A small radio-frequency circuit is to be soldered together on the bench, then screwed as one unit to the floor of a brass cavity. You design the plate that carries it and earths it. Datum: centre of the floor, which is 24 × 20 mm with 3.5 mm corners.

- Two M2.5 screws go into the floor at (-8.5, -3) and (8, 4).
- A gas tube, 8 mm across, stands at (-6, 3.6) and passes 10 kA surges into the plate.
- A filter board, 4 mm wide and 18.4 mm long, lies along y on x = 2.6, soldered down at both ends. At its -y end a tab, 4 mm long, reaches over the plate to x = -6.8. Its two chips, 4.5 mm long, are centred on y = ±3.15. Metal close beneath them spoils the top of the band, 1000 MHz.
- A coil's ceramic pad, 1 × 4 mm, stands at (7.8, -3.8) and sheds about 6 W.

The plate must be free to shift slightly until connector tails have centred it. Quantity: 3,000 a year.

Copper suits all three jobs: it solders, spreads the coil's heat and carries the surge straight down into the floor. The plate is laser cut from 1 mm sheet, tumbled and tinned, which needs no tool.

It measures 23 × 19 mm with 3 mm corners, so it has 0.5 mm of room all round in the cavity. The 2.9 mm screw holes let it shift by 0.2 mm each way before the screws are tightened. The two holes aren't symmetrical, so the plate can't go in turned end for end.

Under the chips I cut a window of 5.2 × 14 mm, wider than the board, to keep earthed metal away from them. At each end the board still laps 2.2 mm onto the plate for its solder joint. The narrowest web, between the window and the right-hand hole, is 1.35 mm, more than the sheet's thickness, so it cuts cleanly.

The model, in FreeCAD:

```python
"""Earth plate."""

import FreeCAD as App
import Part
from FreeCAD import Vector

CAVITY_W = 24
CAVITY_L = 20
SCREW_CLEAR = 2.9
PLATE_W, PLATE_L, PLATE_T, PLATE_R = CAVITY_W - 1, CAVITY_L - 1, 1, 3
PLATE_SCREWS = [(-8.5, -3), (8, 4)]  # uneven, so that the plate can't go in turned end for end
WINDOW_W, WINDOW_L, WINDOW_R = 5.2, 14, 1  # keeps the plate's capacitance away from the chips
LINE_X = 2.6


def rounded_plate(x, w, l, r):
    box = Part.makeBox(w, l, PLATE_T, Vector(x - w / 2, -l / 2, 0))
    upright = [e for e in box.Edges if abs(e.tangentAt(e.FirstParameter).z) > 0.99]
    return box.makeFillet(r, upright)


window = rounded_plate(LINE_X, WINDOW_W, WINDOW_L, WINDOW_R)
screws = [Part.makeCylinder(SCREW_CLEAR / 2, PLATE_T, Vector(x, y, 0)) for x, y in PLATE_SCREWS]

plate = rounded_plate(0, PLATE_W, PLATE_L, PLATE_R).cut([window] + screws)

result = plate
Part.show(result)
```
